An incubator's chamber, 490 mm wide, 523 deep and 665 high inside, needs two side walls that carry four shelves at 37 °C and 90 % humidity, are wiped with ethanol and bear 180 °C. Each shelf is 475 mm wide and 450 deep, with sides turned up 12 mm round a 2 mm outside radius; it carries 70 N, stops with its back 473 mm behind the chamber's front edge, and must come forward 225 mm without tipping. Floor, back and ceiling are one 0.8 mm stainless sheet, bent to 20 mm inside radii, that ends 23 mm short of each wall's plane, a gasket grips the front edge and reaches 9 mm in, and foil heaters go on the outside; we make 4,000 walls a year.

Separate racks would be more to clean, so the shelf supports are pressed into the wall: 0.8 mm stainless 304, blanked, pressed and trimmed. At 4,000 a year a press tool is justified, and the wall is symmetrical about mid-height, so one tool serves both sides.

Eleven ribs, 9 mm high at 51 mm pitch, stand on a field raised by 6.5 mm, which leaves the shelf 1 mm of play on each side. The flanks slope by 30° and centre the shelf's bends. Across the ribs the sheet stretches by about a fifth, which 304 stands.

The ribs start 35 mm behind the front edge and, as their corners are rounded by 12 mm, carry a shelf from 47 mm on. A drawn shelf's load is centred 24 mm ahead of that, so each lower rib takes 70 × 225 / 201 / 2 = 39 N, and the rib above holds the back down with 4 N.

A rim with 20 mm radii runs 23 mm inward to the butt seam, clear of the corner. The front edge stays flat for the gasket.

The model, in CadQuery:

```python
"""Chamber side, lying flat: x runs back from the front edge, y up from mid-height, and z from the wall's plane into the room."""

from math import cos, radians, sin
import cadquery as cq

THIN = 0.8
ROOM_D = 523
ROOM_H = 665
ROOM_R = 20
SEAM = ROOM_R + 3
RIBS, RIB_PITCH, RIB_Y, RIB_L, RIB_W, RIB_H, RIB_R, RIB_SLOPE = 11, 51, 250, 430, 39.5, 9, 4, 30
FIELD_L, FIELD_W, FIELD_H = 468, 590, 6.5  # the ribs stand on a raised field, which leaves a shelf 1 mm of side play


def dished(w, h, depth, corner, slope, r, skin=0):
    """A drawn form, rising from z = 0 with sloped walls; with skin, its face on the hollow side of the sheet."""
    less = skin * (1 - sin(radians(slope))) / cos(radians(slope))
    outline = cq.Sketch().rect(w - 2 * less, h - 2 * less).vertices().fillet(corner - less)
    return (
        cq.Workplane("XY", origin=(0, 0, -skin))
        .placeSketch(outline)
        .extrude(depth, taper=slope)
        .faces(">Z")
        .edges()
        .fillet(r - skin)
    )


def roots(part, z):
    """The edges at which forms leave the flat face at height z."""
    flat = part.faces("|Z").filter(lambda f: abs(f.Center().z - z) < 0.01).val()
    return part.newObject([edge for wire in flat.innerWires() for edge in wire.Edges()])


def side_form(skin):
    """The room beside one side wall, with the shelf ribs standing in it; with skin, the wall as well."""
    form = (
        cq.Workplane("XY", origin=(0, 0, -skin))
        .box(ROOM_D + skin, ROOM_H + 2 * skin, SEAM + skin, centered=(False, True, False))
        .edges("not(<X or >Z)")
        .fillet(ROOM_R + skin)
    )
    form = form.cut(dished(FIELD_L, FIELD_W, FIELD_H, 30, 50, 4, skin).translate((RIB_Y, 0, 0)))
    form = roots(form, -skin).fillet(4 + skin)
    rib = dished(RIB_L, RIB_W, RIB_H, 12, RIB_SLOPE, RIB_R, skin).val()  # a shelf lies on one rib, and the next keeps it from tipping
    ribs = (
        cq.Workplane("XY", origin=(RIB_Y, 0, FIELD_H))
        .rarray(1, RIB_PITCH, 1, RIBS)
        .eachpoint(lambda loc: rib.moved(loc))
    )
    form = form.cut(ribs)
    return roots(form, FIELD_H - skin).fillet(3 * THIN + skin)


side = side_form(THIN).cut(side_form(0))

result = side
```
